A small robot's wheel axle hangs from a vertical gearmotor shaft, and this piece joins the two. The shaft is 6 mm across, with a flat 2.5 mm from its axis over the last 12 mm and a 0.6 mm chamfer round its lower end. Measured from the shaft's lower end, the axle's centre lies 10 mm below, square to the shaft and parallel to the flat; the axle is a 6.34 mm rod with a flat, 8 mm long and 0.5 mm deep, on its underside at mid-length. Fixed screw heads hang down to 14.1 mm above the shaft's end. The joint passes 3 N m of steering torque in both directions, and up to 5 N m of tilt when one wheel lifts and the other slides. The axle must come out with hand tools. Ten a year, for dry indoor use.

Both rods have flats, so I lock each with a set screw: no keyway, and hand tools undo it. The body is turned from free-cutting steel, 20 mm across and 30 mm long, with the shaft's bore reamed and the axle's hole cross-drilled.

The shaft enters 11 mm and stands on the bore's floor, which sets the axle's height without measuring. The top then ends 3.1 mm below the fixed screw heads.

An M5 screw presses on the shaft's flat. The flat reaches only 1.7 mm to each side of its middle, so 3 N m puts at least 1.8 kN on the screw. That is about 130 MPa in an M5 thread, but the flat's edge may mark.

The axle passes through a 6.4 mm cross hole, with 6.8 mm of solid steel between it and the shaft's bore. An M6 screw from below presses on the axle's flat, which stops it from turning and from sliding out.

CAD program (CadQuery, mm):

```python
"""Coupler. z = 0 is its lower face, +z is up; the shaft's lower end stands at z = 19."""

import cadquery as cq

edge = 0.5
out_d = 6
coupler_d, coupler_len = 20, 30
coupler_bore_len, coupler_drill, coupler_drill_len = 10.5, 5.8, 11
coupler_axle_z, coupler_screw_z = 9, 24.5
axle_hole = 6.4

coupler = (
    cq.Workplane("XY")
    .circle(coupler_d / 2)
    .extrude(coupler_len)
    .faces(">Z").workplane()
    .hole(out_d, coupler_bore_len)
    .faces(">Z").workplane()
    .hole(coupler_drill, coupler_drill_len)  # the shaft's end stands on this floor and sets the height
    .faces("<Z or >Z").edges()
    .chamfer(edge)
    .faces("<Z").workplane()
    .hole(6, coupler_axle_z)  # M6 for the screw that locks the axle
)

axle = (
    cq.Workplane("YZ", origin=(0, 0, coupler_axle_z))
    .circle(axle_hole / 2)
    .extrude(coupler_d, both=True)
)
# M5 for the screw on the shaft's flat
screw = (
    cq.Workplane("ZX", origin=(0, 0, coupler_screw_z))
    .circle(5 / 2)
    .extrude(coupler_d)
)

result = coupler.cut(axle).cut(screw)
```
